At the back of a toy bulldozer hangs a ripper that the child swings by hand, 10 degrees up and 15 down from its middle position. Take the hinge as origin, x rearwards and z up, in mm; the floor is 39.5 below.

The chassis has a hinge boss on each side, with its face 28.35 from the middle plane. The hinge pins are steel, 3 x 10, knurled for 2.6 under a head of 4.6 x 0.8. They are fixed in your piece and run in the bosses; the heads must not stand out. Ahead of each hinge, from x = -6.3 to -9.7, the chassis has two stop faces. At either limit, the face lies 2.15 off the ripper's own centre line at the chassis wall and, with its draft, 2.2 off where the ripper meets it.

The hood ends at x = 8 and is 51 wide. A child may lift the toy by the teeth, with 8 N. 100,000 a year.

The ripper must reach round the hood, stop cleanly and bear being used as a handle. I mould it in ABS in one piece, drawn upward, with only two side pins for the hinge holes.

Two arms, 4.4 mm thick, run outside the hood and end as the outer teeth. A beam behind the hood joins them and carries the third tooth in the middle. It is hollow and open below, with walls of 1.6 to 1.9 mm, so that it doesn't sink.

The holes are 2.96 mm, to grip the pins' knurls, and their 4.8 mm sinks take the heads flush with the surface, within 0.02 mm, as the draft leaves the arms 4.2 mm thick there. That is not enough: it leaves nothing for tolerances, so some heads will stand out. The sinks must go 0.2 mm deeper, with PIN_Y at 31.85 instead of 32.05; that still leaves 3.2 mm of arm for the 2.6 mm knurls.

Ahead of each hinge a tail 4.4 mm high and 9 long works between the stops. Lifting at 36 mm puts 8 x 36 / 7.7 = 37 N on both tails, or under 6 MPa at their roots. The teeth stay about 15 mm above the floor, so they never catch on carpet.

CAD program (FreeCAD, mm):

```python
"""Ripper. The hinge is the origin; the piece is shown as it lies in the mould, raised 14 degrees from its middle position on the toy."""

import math
import FreeCAD as App
import Part
from FreeCAD import Vector

DEEP_DRAFT = 0.6
SIDES = (-1, 1)
RIPPER_TURN, SHANK_Y, SHANK_T = -14, 30.75, 4.4
RIPPER_TAIL = (9, 2.2)
PIN_HEAD = (4.6, 0.8)
PIN_PRESS = 2.96
SHANK = [(18.5, -2.5), (27.6, 0.5), (27.9, -10.6, 1), (30.4, -11.6, 1), (32.4, -10.6, 1), (35, 1), (37.4, 2.2, 0.5), (36.9, 5.4, 0.5), (35.2, 5), (34.5, 7.4, 0.5),
         (30.8, 6.5), (30.1, 8.6, 0.5), (17, 5.4)]


def turn(point, angle):
    """A point of a sketch, turned anticlockwise."""
    c, s = math.cos(math.radians(angle)), math.sin(math.radians(angle))
    return point[0] * c - point[1] * s, point[0] * s + point[1] * c


def outline(corners, y):
    """The face within the corners (x, z, radius), at y."""
    points = [Vector(corner[0], y, corner[1]) for corner in corners]
    pieces = []
    for k, point in enumerate(points):
        come = (point - points[k - 1]).normalize()
        go = (points[(k + 1) % len(points)] - point).normalize()
        bend = come.getAngle(go)
        radius = corners[k][2] if len(corners[k]) > 2 else 0
        reach = radius * math.tan(bend / 2)
        crown = point + (go - come).normalize() * (radius * (1 / math.cos(bend / 2) - 1)) if radius else None
        pieces.append((point - come * reach, crown, point + go * reach))
    return joined(pieces)


def joined(pieces):
    """The face within arcs (start, crown, end) and sharp corners, joined by straight lines."""
    edges = []
    for (start, crown, end), following in zip(pieces, pieces[1:] + pieces[:1]):
        if crown is not None:
            edges.append(Part.Arc(start, crown, end).toShape())
        if (following[0] - end).Length > 1e-6:
            edges.append(Part.LineSegment(end, following[0]).toShape())
    return Part.Face(Part.Wire(edges))


def prism(sketch, start, end):
    """A sketch in (x, z) drawn along y from start to end."""
    return outline(sketch, start).extrude(Vector(0, end - start, 0))


def rod(d, start, end):
    """A round pin or hole of diameter d on the hinge, from start to end along y."""
    return Part.makeCylinder(d / 2, abs(end - start), Vector(0, start, 0), Vector(0, math.copysign(1, end - start), 0))


def slab(corners):
    """All within the corners (y, z), along x."""
    points = [Vector(-200, y, z) for y, z in corners]
    return Part.Face(Part.makePolygon(points + points[:1])).extrude(Vector(450, 0, 0))


def taper(half, start, end, draft=DEEP_DRAFT):
    """All within half of the middle plane at the height start, narrowing by draft toward the height end."""
    far = half - abs(end - start) * math.tan(math.radians(draft))
    return slab([(-half, start), (half, start), (far, end), (-far, end)])


def cheek(sketch, y0, y1, wide, narrow):
    """A lug of that side view between y0 and y1, drafted from the height wide to the height narrow."""
    y0, y1 = sorted((y0, y1))
    lean = abs(wide - narrow) * math.tan(math.radians(DEEP_DRAFT))
    return prism(sketch, y0 - 1, y1 + 1).common(slab([(y0, wide), (y1, wide), (y1 - lean, narrow), (y0 + lean, narrow)]))


def ripper_arm():
    """An outer shank with its arm, and the tail that works between the stops."""
    length, half = RIPPER_TAIL
    tail = [turn(point, -RIPPER_TURN) for point in ((-3.6, half), (-length, half), (-length, -half), (-3.6, -half))]
    return [(1.5, -5.2, 6), (12.5, -4.2, 8), *SHANK[1:-1], (12, 4, 10), (-1.5, 5.6, 4), tail[0], (*tail[1], 0.6), (*tail[2], 0.6), tail[3]]


def ripper_beam():
    return prism([(11.8, -4), (19.9, -1.6), (20.1, 6.4, 0.5), (11.5, 4.6, 0.8)], -SHANK_Y, SHANK_Y)


PIN_Y = SHANK_Y + SHANK_T / 2 - PIN_HEAD[1] - 0.1


def pin_sink(s):
    return rod(PIN_HEAD[0] + 0.2, s * PIN_Y, s * 60)


ripper = ripper_beam().fuse(cheek(SHANK, -SHANK_T / 2, SHANK_T / 2, 9, -12)).removeSplitter()
channel = prism([(13.3, -8), (18.4, -8), (18.2, 4.2, 0.6), (13.5, 3.2, 0.6)], -SHANK_Y, SHANK_Y)
ripper = ripper.cut(channel.common(taper(SHANK_Y - SHANK_T / 2 - 0.1, -14, 10))).removeSplitter()
arms = [cheek(ripper_arm(), s * (SHANK_Y - SHANK_T / 2), s * (SHANK_Y + SHANK_T / 2), 9, -12) for s in SIDES]
ripper = ripper.multiFuse(arms).removeSplitter()
for hole in (rod(PIN_PRESS, -40, 40), *(pin_sink(s) for s in SIDES)):
    ripper = ripper.cut(hole)

result = ripper.removeSplitter()
Part.show(result)
```
